Clamps and guides the curved slide under one end of a tilting sander table.

- Datum: the tilt axis at the housing's flat end face. Radii are from the axis; angles are from the stud's direction.
- Slide: 20 mm thick, lying on the end face, 71 mm in outer radius. Its outer face has a track from 58 to 65 mm radius, 4 mm deep, reaching 66° to each side of its middle. It turns up to 33° each way past the stud.
- Housing: an M10 stud at 77.5 mm radius, and two 6 mm dowels at 82 mm radius and ±23°, standing 20 mm out.
- A hand knob on the stud gives 3 Nm, about 1,500 N of pull.
- The slide must hold 14.5 Nm and must not jam when loosened.
- A small pointer for the slide's scale is screwed on with M3 at 60.5 mm radius, 12° to the right of the stud, seen from outside with the stud at the bottom. Only the table's front end has a scale. There the stud stands 12° to the left of straight below the axis, so the pointer comes straight below it, where the middle of the scale stands when the table is level.
- Two per machine: 2,000 a year.

The stud stands outside the slide, so the rail works as a lever. Its heel touches the housing at 93 to 96 mm radius, and a land presses the slide's rim at about 68 mm. The stud between them passes on 17/26.5, or 64% of its pull: 960 N. With friction 0.15 on both faces of the slide, that holds 19.6 Nm.

Everything between heel and land is relieved by 1.5 mm, so the rail can rock. The land is eased outside 15° to each side, which keeps the pressure next to the stud.

A tongue 6.9 mm wide runs in the track. It spans 60°: with the slide turned 33° it ends at 63°, still inside. At that span it doesn't wedge below a friction of tan 30°, or 0.58.

The dowel holes are 6.1 mm, so the rail slides freely on them. Grey iron, cast outer face down, lets heel, land and tongue be milled in one set-up, and their heights agree.

CAD program (OpenSCAD, mm):

```openscad
// Rail. The tongue guides the slide; the star knob rocks the rail on its heel,
// and a short land beside the stud squeezes the slide's rim.

$fn = 96;
fn_large = 360; // for the large radii
eps = 0.01;

PITCH = 0.5; // M3

DRAFT = 1.5;
DISC_POINTER_R = 60.5;
SLIDE_T = 20;
TRACK_R = [58, 65];
TRACK_H = 4;
RAIL_ANGLE = 12;
RAIL_T = 27.5;
RAIL_R = 91;
RAIL_STUD_R = 77.5;
RAIL_PIN_R = 82;
RAIL_PIN_ANGLE = 23;
TONGUE_ANGLE = 30;
RAIL_HEEL = [93, 96];
RAIL_HEEL_W = 20;
LAND_ANGLE = 15;

TONGUE_R = [TRACK_R[0] + 0.05, TRACK_R[1] - 0.05];
TONGUE_Y = SLIDE_T - TRACK_H + 0.5;
RELIEF_R = 74;
RELIEF = 1.5;
EASED_W = 7.94;
EASED_ARCS = [
    [90 - TONGUE_ANGLE - 8, 90 - LAND_ANGLE],
    [90 + LAND_ANGLE, 90 + TONGUE_ANGLE + 8]
];

inner = TONGUE_R[0];
outer = TONGUE_R[1];
end_r = RAIL_R - RAIL_PIN_R;
heel_r = 3;
tongue_h = RAIL_T - (TONGUE_Y - 2);

function polar(r, angle) = [r * cos(angle), r * sin(angle)];
function lean(height) = height * tan(DRAFT);

// Lifts to this height above the back; the rail is drawn with its front on XY.
module level(y) {
    translate([0, 0, RAIL_T - y]) children();
}

// A ring, or part of one, whose inner and outer sides are drafted.
module drafted_ring(r0, r1, height, angle = 360) {
    rotate_extrude(angle = angle, $fn = fn_large)
        polygon([
            [r0, 0], [r1, 0],
            [r1 - lean(height), height], [r0 + lean(height), height]
        ]);
}

module arc_slot(r, start, end, w, h) {
    rotate([0, 0, start])
        rotate_extrude(angle = end - start, $fn = fn_large)
            translate([r - w / 2, 0]) square([w, h]);
    for (a = [start, end])
        rotate([0, 0, a]) translate([r, 0, 0]) cylinder(h = h, d = w);
}

module at_pins() {
    for (i = [-1, 1])
        rotate([0, 0, 90 + i * RAIL_PIN_ANGLE])
            translate([RAIL_PIN_R, 0, 0]) children();
}

// Curved body with a round end at each pin
module body() {
    rotate([0, 0, 90 - RAIL_PIN_ANGLE])
        drafted_ring(RAIL_PIN_R - end_r, RAIL_R, RAIL_T, 2 * RAIL_PIN_ANGLE);
    at_pins() cylinder(h = RAIL_T, r1 = end_r, r2 = end_r - lean(RAIL_T));
}

module heel() {
    hull()
        for (x = [-1, 1] * (RAIL_HEEL_W / 2 - heel_r),
             y = [RAIL_STUD_R + heel_r, RAIL_HEEL[1] - heel_r])
            translate([x, y, 0])
                cylinder(h = RAIL_T, r1 = heel_r, r2 = heel_r - lean(RAIL_T));
}

// A wedge whose two sides are drafted by shrinking it towards a point on its axis
module wedge(r = 100) {
    translate([0, r, 0])
        linear_extrude(tongue_h, scale = 1 - lean(tongue_h) / (r * sin(TONGUE_ANGLE)))
            translate([0, -r])
                polygon([[0, 0], polar(r, 90 - TONGUE_ANGLE), polar(r, 90 + TONGUE_ANGLE)]);
}

// Tongue: a drafted ring within a drafted wedge
module tongue() {
    intersection() {
        drafted_ring(TRACK_R[0] - 2, RELIEF_R + 4, tongue_h);
        wedge();
    }
}

// Steps of the back face
module back_steps() {
    rotate_extrude($fn = fn_large)
        polygon([
            [0, RAIL_T - SLIDE_T - RELIEF],
            [inner, RAIL_T - SLIDE_T - RELIEF],
            [inner, RAIL_T - TONGUE_Y],
            [outer, RAIL_T - TONGUE_Y],
            [outer, RAIL_T - SLIDE_T],
            [RELIEF_R, RAIL_T - SLIDE_T],
            [RELIEF_R, RAIL_T + eps],
            [0, RAIL_T + eps]
        ]);
    level(RELIEF)
        translate([-50, 0, 0]) cube([100, RAIL_HEEL[0], RELIEF + eps]);
}

// Tapped hole for the pointer
module pointer() {
    d = 3;
    depth = 5;
    r = (d - PITCH) / 2;
    drilled = depth + 2 * PITCH;
    translate(polar(DISC_POINTER_R, 90 - RAIL_ANGLE))
        rotate_extrude()
            polygon([
                [0, -eps], [d / 2, -eps], [d / 2, depth],
                [r, depth], [r, drilled], [0, drilled + 0.6 * r]
            ]);
}

module rail() {
    difference() {
        union() {
            body();
            heel();
            tongue();
        }

        back_steps();

        // Eased rim on both sides of the land
        for (arc = EASED_ARCS)
            level(SLIDE_T + 0.5)
                arc_slot(outer + EASED_W / 2, arc[0], arc[1], EASED_W, 0.5 + eps);

        // Stud and pin holes
        translate([0, RAIL_STUD_R, -eps]) cylinder(h = RAIL_T + 2 * eps, d = 10.5);
        at_pins() translate([0, 0, -eps]) cylinder(h = RAIL_T + 2 * eps, d = 6.1);

        pointer();
    }
}

// Stand the rail up with its back on the XZ plane
translate([0, -RAIL_T, 0]) rotate([-90, 0, 0]) rail();
```
